A spring pushes a punch up through its guide sleeve with 54 N at rest, and this clip must stop it there, yet come out by hand toward the front when the punch is changed. The sleeve's collar is 25 mm across with an 11.11 mm bore; at one height it has a 2.1 mm cross hole running front to back, 5.4 mm to one side of the axis, and a round-bottomed groove 2.2 mm wide with a 20.6 mm root diameter. The 11.08 mm punch has a flat 4.3 mm from the axis on the side of that hole; 1,000 clips are needed a year.

One piece of 2 mm music wire can be both the stop and its own lock. The straight leg runs through the cross hole and ends 8.5 mm beyond the axis, so both walls of the collar support it. It overlaps the full punch shank by 1.1 mm and clears the flat by 0.1 mm. In double shear, 54 N gives only 9 N/mm².

At the front the wire turns through a loop of 3 mm inside radius, which is 1.5 wires. The loop stands 4.5 mm out of the collar as a finger pull.

The wire then runs back into a bow that lies on the groove's root. The bow reaches 30° past the middle of the collar, so it has to spring open to go on or come off. Seated, it stays 0.2 mm below the collar's surface.

The part in build123d (millimetres):

```python
"""Punch retainer."""

from math import acos, atan2, degrees, hypot, sqrt
from build123d import *

GROOVE_D = 20.6
CLIP_WIRE = 2
CLIP_Y = 5.4
CLIP_TIP, CLIP_LOOP_X, CLIP_LOOP_R, CLIP_WRAP = -8.5, 12, 4, 30  # it is drawn out by the loop, and snaps so many degrees past the middle
CLIP_R = (GROOVE_D + CLIP_WIRE) / 2
CLIP_REACH = hypot(CLIP_LOOP_X, CLIP_Y - CLIP_LOOP_R)
CLIP_RUN = sqrt(CLIP_REACH**2 - (CLIP_R - CLIP_LOOP_R) ** 2)
CLIP_LOOP = 90 + degrees(acos((CLIP_R - CLIP_LOOP_R) / CLIP_REACH) - atan2(CLIP_Y - CLIP_LOOP_R, CLIP_LOOP_X))
CLIP_BOW = 180 + CLIP_WRAP - CLIP_LOOP

with BuildPart() as clip:
    with BuildLine() as path:
        leg = Line((CLIP_TIP, CLIP_Y), (CLIP_LOOP_X, CLIP_Y))
        loop = JernArc(leg @ 1, leg % 1, CLIP_LOOP_R, -CLIP_LOOP)
        run = PolarLine(loop @ 1, CLIP_RUN, -CLIP_LOOP)
        JernArc(run @ 1, run % 1, CLIP_R, -CLIP_BOW)
    with BuildSketch(Plane(leg @ 0, z_dir=leg % 0)):
        Circle(CLIP_WIRE / 2)
    sweep(path=path.line)

result = clip.part
```
